- Plain bearing between a dishwasher's turning spray arm and its fixed hub. The operator's hands lift the arm off for cleaning, and a worn bearing should be changed without tools.
- Datum: the outer face of the arm's sheet, which is 1.2 mm thick with a 37 mm hole.
- Journal: 31.7 mm across, from 2.5 mm outside that face to 5 mm inside, where a larger step begins.
- A rinse hub, 40 mm across, stands 3.6 mm outside the face. In one of its two places the arm, about 0.9 kg, hangs on the bearing's outer end against that hub.
- About 45 turns a minute, lubricated only by wash water at 60 °C with detergent. Slight leakage is welcome.
- 3,000 a year.

Water is the only lubricant, so I choose acetal, which runs on steel without grease and takes up little water. It is injection moulded; two slides in the mould form the groove, and a blade on its core forms the slit.

The bore is 32 mm, 0.3 mm over the journal, which leaves room for swelling and lets a little water through to flush the bearing.

The bush snaps in from outside. Its neck is 36.9 mm across and the groove 1.4 mm wide, for the 1.2 mm sheet. Behind it a barb of 37.6 mm must squeeze by 0.3 mm on the radius, which closes the bush's slit by about 2 mm. A taper leads it in.

One slit, 3 mm wide, runs right through wall and flange, so that the bush can be changed without tools. The barb's square back overlaps the sheet by 0.3 mm all round, and fingers couldn't squeeze a closed ring free. Pinched with some 30 N until the slit shuts at the flange's rim, the bush loses about 0.8 mm of diameter, and the barb, then about 36.8 mm, passes the 37 mm hole, the slit's side first. On the hub, the journal lets the bore close by only 0.3 mm, so the barb stays caught, and the rinse hub keeps the flange from leaving. The slit leaks too, through about 8 mm² beside the 15 mm² round the journal.

Outside, a 45 mm flange carries the hanging arm against the rinse hub. It stands 2.8 mm out, so 0.8 mm of float remains. Inside, the bush ends at 4 mm, 1 mm short of the journal's step.

CAD program (CadQuery, mm):

```python
"""Outer bush."""

import cadquery as cq

SHEET = 1.2
ARM_BORES = (35, 32)
BUSH_WALL, BUSH_FLANGE, BUSH_T, BUSH_L = 2.5, 4, 2.8, 4
BUSH_SLIT = 3  # lets fingers pinch the barb free of the sheet

BUSH_BARB = SHEET + 0.8
bore = ARM_BORES[1]

r = bore / 2 + BUSH_WALL

result = (
    cq.Workplane("XZ")
    .polyline([
        (r - 0.6, BUSH_L),
        (r + 0.3, BUSH_BARB),
        (r + 0.3, SHEET + 0.2),
        (r - 0.05, SHEET + 0.2),
        (r - 0.05, 0),
        (r + BUSH_FLANGE, -0.2),
        (r + BUSH_FLANGE, -BUSH_T),
        (bore / 2, -BUSH_T),
        (bore / 2, BUSH_L),
    ])
    .close()
    .revolve(360, (0, 0, 0), (0, 1, 0))
    .cut(cq.Workplane("XY").box(r + BUSH_FLANGE + 1, BUSH_SLIT, 2 * (BUSH_L + BUSH_T), centered=(False, True, True)))
)
```
